A refrigerator's outer shell is a wrapper of 0.8 mm steel (roof, back and floor) closed by two sides. This is the left one. Rigid foam fills the shell afterwards and bonds to it.

Datum: middle of the cabinet's front face.
- The finished shell is 610 mm wide, 600 deep and 1,423 high. The side joins the wrapper along roof, back and floor, inside it.
- The door's magnetic gasket lands on the front face, on a band 272 to 285 mm from the centre line, over the door's full height. It needs flat steel there.
- A plastic strip closes the front towards the opening. Steel must end 260 mm from the centre line.
- A lock keeper is held by two ST4.2 tapping screws, 26 mm behind the front face and 20 mm above and below mid-height. It passes on a forward pull of 200 N.
- The outside is seen and wiped down.
- 3,000 a year.

The gasket needs steel on the front and the wrapper needs edges to join to, so the side becomes a shallow folded pan. It is 0.8 mm DC01, turret punched and folded, then spot welded to the wrapper and powder coated with it.

The front edge turns in by 45 mm, from the outside at 305 mm to 260 mm from the centre line. That covers the whole gasket band and ends 3 mm under the edge of the plastic strip. Back, top and bottom edges turn in by 14 mm. These seams lie inside the wrapper and take the spot welds.

An ST4.2 screw has a pitch of 1.4 mm, so plain 0.8 mm sheet holds little more than half a turn. The two keeper holes are therefore drawn inwards into 1 mm collars, which gives 1.8 mm of thread. The foam stiffens the large flat face, so it has no ribs.

The model, in FreeCAD:

```python
"""Left side."""

import math

import FreeCAD as App
import Part
from FreeCAD import Vector

SKIN = 0.8
BEND_R = 1
SEAM = 14
PILOT = 3.2
DRAWN_H = 1
WIDTH = 610
IN_W, IN_D, IN_H, WALL = 508, 554, 1331, 46
DEPTH, CAB_H = IN_D + WALL, IN_H + 2 * WALL
FACE_GAP = 6
KEEPER_H = 64
KEEPER_BACK = 38
KEEPER_EDGE = 12
SIDES = (-1, 1)

KEEPER_SCREWS = [(KEEPER_BACK - KEEPER_EDGE, s * (KEEPER_H / 2 - KEEPER_EDGE)) for s in SIDES]

x, h, back, bend = WIDTH / 2, CAB_H / 2 - SKIN, DEPTH - SKIN, BEND_R + SKIN


def line(x1, y1, x2, y2):
    return Part.LineSegment(Vector(x1, y1, 0), Vector(x2, y2, 0)).toShape()


def arc(y, radius, start, end):
    """Bend about (-x + bend, y), between two angles in degrees."""
    points = [
        Vector(-x + bend + radius * math.cos(math.radians(a)), y + radius * math.sin(math.radians(a)), 0)
        for a in (start, (start + end) / 2, end)
    ]
    return Part.Arc(*points).toShape()


def channel(low, high, low_end, high_end, length):
    """Sheet from y = low to high with a flange at each end, centred on z = 0."""
    wire = Part.Wire([
        line(low_end, low, -x + bend, low),
        arc(low + bend, bend, 270, 180),
        line(-x, low + bend, -x, high - bend),
        arc(high - bend, bend, 180, 90),
        line(-x + bend, high, high_end, high),
        line(high_end, high, high_end, high - SKIN),
        line(high_end, high - SKIN, -x + bend, high - SKIN),
        arc(high - bend, BEND_R, 90, 180),
        line(-x + SKIN, high - bend, -x + SKIN, low + bend),
        arc(low + bend, BEND_R, 180, 270),
        line(-x + bend, low + SKIN, low_end, low + SKIN),
        line(low_end, low + SKIN, low_end, low),
    ])
    wire.translate(Vector(0, 0, -length / 2))
    return Part.Face(wire).extrude(Vector(0, 0, length))


# Skin with its front and back flanges
skin = channel(0, back, -IN_W / 2 - FACE_GAP, -x + SEAM, 2 * (h - bend))

# Bottom and top flanges
flanges = channel(-h, h, -x + SEAM, -x + SEAM, back - 2 * bend)
flanges.rotate(Vector(0, 0, 0), Vector(1, 0, 0), 90)
flanges.translate(Vector(0, back / 2, 0))

# Pilot holes with a collar, for the keeper's screws
collars = [
    Part.makeCylinder((PILOT + SKIN) / 2, SKIN + DRAWN_H, Vector(-x, y, z), Vector(1, 0, 0))
    for y, z in KEEPER_SCREWS
]
pilots = [
    Part.makeCylinder(
        PILOT / 2,
        4 * (SKIN + DRAWN_H),
        Vector(-x - 2 * (SKIN + DRAWN_H), y, z),
        Vector(1, 0, 0),
    )
    for y, z in KEEPER_SCREWS
]

result = skin.multiFuse([flanges] + collars).removeSplitter().cut(pilots).removeSplitter()
Part.show(result)
```
